Between the bolted cover and the welded rim of a transformer tank, one seal has to keep mineral oil of up to 100 °C in and air out for the tank's whole life, at up to 30 kPa; 500 are needed a year. From the middle of the tank's mouth, the rim's flange runs from 618 to 658 mm in x and from 246 to 286 mm in y, and 6 mm square bars along its inner edge stop the cover 6 mm above it. The M8 bolts pass through the seal: 16 a side at 85.6 mm pitch from x = -642 to 642 at y = ±273, and six at each end at x = ±642, y = ±25, ±108 and ±190.

The stop bars fix the gap at 6 mm, so the gasket's thickness alone decides its squeeze. At 8 mm it is pressed by 2 mm, or 25%, however hard the bolts are pulled. A 4 mm gasket over lower bars would give only 1 mm at the same squeeze to take up the waviness of a welded rim.

Nitrile rubber stands hot mineral oil. The frame is 1,316 x 572 outside, flush with the flange, and 30 wide. Its inner edge starts 4 mm outside the stop bars, which leaves the squeezed rubber some room to spread. The 44 holes of 9 mm clear the M8 bolts and keep at least 9.5 mm of unbroken rubber between hole and oil.

It is cut in one piece, because a joint would be one more place to leak. At 500 a year a water jet does that without a large die, and the middle of the sheet goes to smaller gaskets. A laser would char nitrile this thick, leave soot on the edge that faces the oil, and give off hydrogen cyanide.

The model, in FreeCAD:

```python
"""Cover gasket."""

import FreeCAD as App
import Part
from FreeCAD import Vector

SIDES = (-1, 1)
CLEAR = {3: 3.4, 5: 5.5, 6: 6.6, 8: 9, 10: 11, 12: 13.5, 16: 17.5, 30: 31}
TANK_X, TANK_Y = 623, 251  # to the inside of the fin walls
RIM_W = 40
RIM_T = 5
MOUTH_X, MOUTH_Y = TANK_X - RIM_T, TANK_Y - RIM_T
COVER_GASKET_W, COVER_GASKET_T = 30, 8
BOLT_X, BOLT_Y, SIDE_BOLTS, END_BOLT_YS = 642, 273, 16, (-190, -108, -25, 25, 108, 190)
SIDE_BOLT_XS = [BOLT_X * (2 * k / (SIDE_BOLTS - 1) - 1) for k in range(SIDE_BOLTS)]
COVER_BOLTS = [(x, s * BOLT_Y) for s in SIDES for x in SIDE_BOLT_XS] + [(s * BOLT_X, y) for s in SIDES for y in END_BOLT_YS]

length, width = 2 * (MOUTH_X + RIM_W), 2 * (MOUTH_Y + RIM_W)
gasket = Part.makeBox(length, width, COVER_GASKET_T, Vector(-length / 2, -width / 2, 0))

inner_length, inner_width = length - 2 * COVER_GASKET_W, width - 2 * COVER_GASKET_W
opening = Part.makeBox(inner_length, inner_width, COVER_GASKET_T, Vector(-inner_length / 2, -inner_width / 2, 0))
corners = [e for e in opening.Edges if abs(e.Length - COVER_GASKET_T) < 1e-6]
opening = opening.makeFillet(COVER_GASKET_T, corners)

holes = [Part.makeCylinder(CLEAR[8] / 2, COVER_GASKET_T, Vector(x, y, 0)) for x, y in COVER_BOLTS]
gasket = gasket.cut(opening).cut(Part.makeCompound(holes))

result = gasket
Part.show(result)
```
